- One of a pair of upright plates that hold the wheels inside a rubber track. One design for all four places on the machine.
- Positions are forward of the machine's rear face, then above ground, in mm.
- Three rollers on M12 bolts: 330, 590 and 850 forward, 99 up.
- Front idler on an M12 bolt, 131 up, adjustable from 1,020 to 1,060 forward; 30 mm square blocks guide it on the outside.
- Two carriers, 8 mm thick, pass through at 460 and 700 forward, from 105 to 155 up.
- A 3 mm lid is welded on the pair's top edges, 170 up, from 290 to 910 forward.
- The sprocket's teeth reach 254 forward. The track's guide horns reach 50 up from below and hang down to 212.
- Load per plate: 985 N upward at the idler, and 2.5 kN rearward from the track.
- Mud packs in and must be washed out.
- Yearly need: 600.

This is a cantilever: the idler stands up to 360 mm ahead of the front carrier. I use 6 mm S235 plate, 100 mm deep, laser-cut flat with every opening in one pass.

The lower edge lies 70 mm up. That leaves 22 mm of steel under the roller holes and 20 mm above the guide horns. The plate runs from 285 to 1,090 mm, 31 mm clear of the sprocket's teeth.

Four windows of 64 × 50 mm let mud out between the bolts. At the one just ahead of the front carrier, bending with the idler right out is 985 N × 307 mm / 8,750 mm³ = 35 MPa. The strips above and below it add about 25 MPa, and the track's pull 11.

Bolt holes are 13.5 mm. The idler has a slot of that width with 40 mm of travel. Carrier slots are 0.4 mm oversize, so the feet pass through and locate the plate for welding.

The part in CadQuery (millimetres):

```python
"""Beam plate. Drawn with x forward from the machine's rear face and y up from the ground."""

import cadquery as cq

CLEAR = {4: 4.5, 5: 5.5, 6: 6.6, 8: 9, 10: 11, 12: 13.5}  # clearance holes, ISO 273 medium
PLATE = 8
PITCH = 60
LINKS = 41
TEETH = 11
TRACK_IN = 97
AXLE_Z = 131
SPROCKET_Y = 140
WHEELBASE = (LINKS - TEETH) * PITCH / 2
IDLER_Y = SPROCKET_Y + WHEELBASE
ROLLER_Y, ROLLER_R = (330, 590, 850), 65  # a third of a pitch out of step with each other
ROLLER_Z = AXLE_Z - TRACK_IN + ROLLER_R
BEAM_T = 6
BEAM_Y = 285
BEAM_Z = (70, 170)
LID_END = 915
BEAM_WINDOW, BEAM_WINDOW_Y = (64, 50), (400, 520, 770, 925)  # mud is washed out through them
TENSION_TRAVEL = 40
BLOCK = 30
CARRIER_Y = (460, 700)
FOOT_Z = (105, 155)


end = IDLER_Y + TENSION_TRAVEL / 2 + BLOCK
edge = [(BEAM_Y, BEAM_Z[0]), (LID_END, BEAM_Z[0]), (end, 2 * AXLE_Z - BEAM_Z[1]), (end, BEAM_Z[1]), (BEAM_Y, BEAM_Z[1])]

windows = (
    cq.Workplane("XY")
    .pushPoints([(y, sum(BEAM_Z) / 2) for y in BEAM_WINDOW_Y])
    .rect(*BEAM_WINDOW)
    .extrude(BEAM_T)
    .edges("|Z")
    .fillet(15)
)

plate = (
    cq.Workplane("XY")
    .polyline(edge)
    .close()
    .extrude(BEAM_T)
    .edges("|Z and (not (<X and >Y))")
    .fillet(25)
    .edges("|Z and <X and >Y")
    .fillet(4)
    .pushPoints([(IDLER_Y, AXLE_Z)])
    .slot2D(TENSION_TRAVEL + CLEAR[12], CLEAR[12])
    .cutBlind(BEAM_T)
    .pushPoints([(y, sum(FOOT_Z) / 2) for y in CARRIER_Y])
    .rect(PLATE + 0.4, FOOT_Z[1] - FOOT_Z[0] + 0.4)
    .cutBlind(BEAM_T)
    .cut(windows)
    .pushPoints([(y, ROLLER_Z) for y in ROLLER_Y])
    .circle(CLEAR[12] / 2)
    .cutBlind(BEAM_T)
)

result = plate
```
